Housing of a grease-packed worm gearbox in a rover's arm. Origin: wheel axis (z), mid-mesh. The worm lies along x at y = 42.

- Wheel: 66 mm over its rims, 16 mm wide. Bearings 42 mm outside and 7 mm wide start at z = ±12.5. The upper one sits in a separate round cover.
- Worm: 28 mm across and 32 mm long. Needle bearing, 16 mm outside, x = -28 to -18; double-row bearing, 35 mm outside, x = 29 to 44.9.
- The motor's flange meets the case at x = 47, with a 35 mm spigot and M4 screws at z = ±16.5, y = 61 and z = ±13, y = 20.5.
- A fixed 10 mm pin, parallel to z at x = 58, y = -2, stops the case from turning against 60 N m.
- Room: 66 mm along z.
- Dust outside; grease must stay in.
- One a year.

A worm mesh lives by its centre distance. I therefore bore both axes in one 6061 block, 42 mm apart, rather than bolt two halves together. The block is milled from the wheel's side, from the back, and then from the motor's end.

The case is 43 mm thick. Its wheel cavity is 68 mm, 1 mm clear of the rims all round, inside a 6 mm wall. The worm's bore steps down from the motor's end, 35, 30 and 16 mm, so all three diameters are cut in line from one side and the worm goes in complete, turned in past the wheel's teeth. The 30 mm chamber breaks into the cavity, and there the teeth meet.

The cover sits in a recess on three M3 screws. An arm 16 mm wide reaches out to the pin, which takes 60 / 0.058 = 1,030 N. Its hole runs the full 43 mm of thickness, so the pin bears on the aluminium with only 2.4 MPa.

The model, in build123d:

```python
"""Elbow case."""

from math import cos, radians, sin, tan
from build123d import *

PITCH = {3: 0.5, 4: 0.7, 5: 0.8, 6: 1.0}
MOUTH = 0.5
SEAT_FIT = 0.02
WORM_MODULE = 2
WORM_D = 24
WHEEL_GAP = 1  # all round the rims of a throated wheel
SMALL_GEAR = (30, (30, 42, 7), 20, (6, 6, 32, 3.5))
CASE_HALF = 21.5
CAVITY_HALF = 12.5
CASE_WALL = 6
GEAR_COVER_AT = 17
GEAR_COVER_SCREWS = (15, 165, 270)
CASE_BACK = -33
NEEDLE_AT = -28
CHAMBER_AT = -18
WORM_BEARING_AT = 29
CASE_END = 47
NEEDLE = (12, 16, 10)
CHAMBER_D = 30
WORM_BEARING = (15, 35, 15.9)
FLANGE_EDGES, FLANGE_SCREWS = (-26, 23), [(s * x, y) for x, y in ((16.5, 19), (13, -21.5)) for s in (1, -1)]
ELBOW_LUG = (58, -2)
LUG_D = 16
TORQUE_PIN_D = 10
UP, DOWN = Vector(0, 0, 1), Vector(0, 0, -1)
MINUS_X = Vector(-1, 0, 0)
ON_BASE = (Align.CENTER, Align.CENTER, Align.MIN)


def polar(r, angle):
    return r * cos(radians(angle)), r * sin(radians(angle))


def outline(*corners):
    """A sketch through corners (x, y) or (x, y, radius)."""
    with BuildSketch(mode=Mode.PRIVATE) as sketch:
        Polygon(*[corner[:2] for corner in corners], align=None)
        for x, y, *radius in corners:
            if radius:
                fillet(sketch.vertices().sort_by_distance((x, y, 0))[0], radius[0])
    return sketch.sketch


def holes(d, spots, depth, way=DOWN):
    with Locations(*[Plane(spot, z_dir=way) for spot in spots]):
        Cylinder(d / 2, depth, align=ON_BASE, mode=Mode.SUBTRACT)


def blind_taps(m, spots, depth, way=DOWN):
    """Blind threads, with the core hole three pitches deeper and the drill's point."""
    core, floor = m - PITCH[m], depth + 3 * PITCH[m]
    holes(m, spots, depth, way)
    holes(core, spots, floor, way)
    with Locations(*[Plane(Vector(spot) + way * floor, z_dir=way) for spot in spots]):
        Cone(core / 2, 0, core / 2 / tan(radians(59)), align=ON_BASE, mode=Mode.SUBTRACT)


def lead_ins(d, spots, way=DOWN):
    """Chamfers on the mouths of bores."""
    with Locations(*[Plane(spot, z_dir=way) for spot in spots]):
        Cone(d / 2 + MOUTH, d / 2, MOUTH, align=ON_BASE, mode=Mode.SUBTRACT)


def disc(d, z0, z1, mode=Mode.ADD, at=(0, 0)):
    with Locations((*at, z0)):
        Cylinder(d / 2, z1 - z0, align=ON_BASE, mode=mode)


def centres_of(gear):
    return (WORM_D + WORM_MODULE * gear[0]) / 2


def rims_of(gear):
    """A throated wheel's outside diameter: one module more than its throat."""
    return WORM_MODULE * (gear[0] + 3)


def cavity_of(gear):
    return rims_of(gear) + 2 * WHEEL_GAP


def gear_cover_screws(gear, z):
    return [(*polar((cavity_of(gear) + CASE_WALL) / 2, angle), z) for angle in GEAR_COVER_SCREWS]


gear = SMALL_GEAR
lugs = [ELBOW_LUG]
tapped = False

(_, seat, width), c, cavity = gear[1], centres_of(gear), cavity_of(gear)
low, high, roof = c + FLANGE_EDGES[0], c + FLANGE_EDGES[1], c + WORM_BEARING[1] / 2 + 3
with BuildSketch(mode=Mode.PRIVATE) as blank:
    Circle(cavity / 2 + CASE_WALL)
    add(outline((0, low), (CASE_END, low, 1), (CASE_END, high, 1), (CASE_END - 12, high, 3), (WORM_BEARING_AT, roof), (CASE_BACK + 9, roof, 6), (CASE_BACK, c + 11, 6), (CASE_BACK, low)))
    for x, y in lugs:
        SlotCenterPoint((x / 2, y) if y < low else (x, c), (x, y), LUG_D)
with BuildPart() as case:
    extrude(Face(blank.wire().offset_2d(8.5).offset_2d(-8.5)), CASE_HALF, UP, both=True)
    disc(cavity + 2 * CASE_WALL + 0.6, GEAR_COVER_AT, CASE_HALF, Mode.SUBTRACT)
    disc(cavity, -CAVITY_HALF, CASE_HALF, Mode.SUBTRACT)
    disc(seat - SEAT_FIT, -CAVITY_HALF - width, 0, Mode.SUBTRACT)
    disc(seat - 4, -CASE_HALF, 0, Mode.SUBTRACT)
    lead_ins(cavity, [(0, 0, GEAR_COVER_AT)])
    lead_ins(seat - SEAT_FIT, [(0, 0, -CAVITY_HALF)])
    blind_taps(3, gear_cover_screws(gear, GEAR_COVER_AT), 7)
    for d, bottom in ((WORM_BEARING[1], WORM_BEARING_AT), (CHAMBER_D, CHAMBER_AT), (NEEDLE[1] - SEAT_FIT, NEEDLE_AT - 1)):
        holes(d, [(CASE_END, c, 0)], CASE_END - bottom, MINUS_X)
    lead_ins(WORM_BEARING[1], [(CASE_END, c, 0)], MINUS_X)
    blind_taps(4, [(CASE_END, c + y, z) for z, y in FLANGE_SCREWS], 9, MINUS_X)
    tops = [(*lug, CASE_HALF) for lug in lugs]
    if tapped:
        blind_taps(6, tops, 18)
    else:
        holes(TORQUE_PIN_D, tops, 2 * CASE_HALF)
        lead_ins(TORQUE_PIN_D, tops)

result = case.part
```
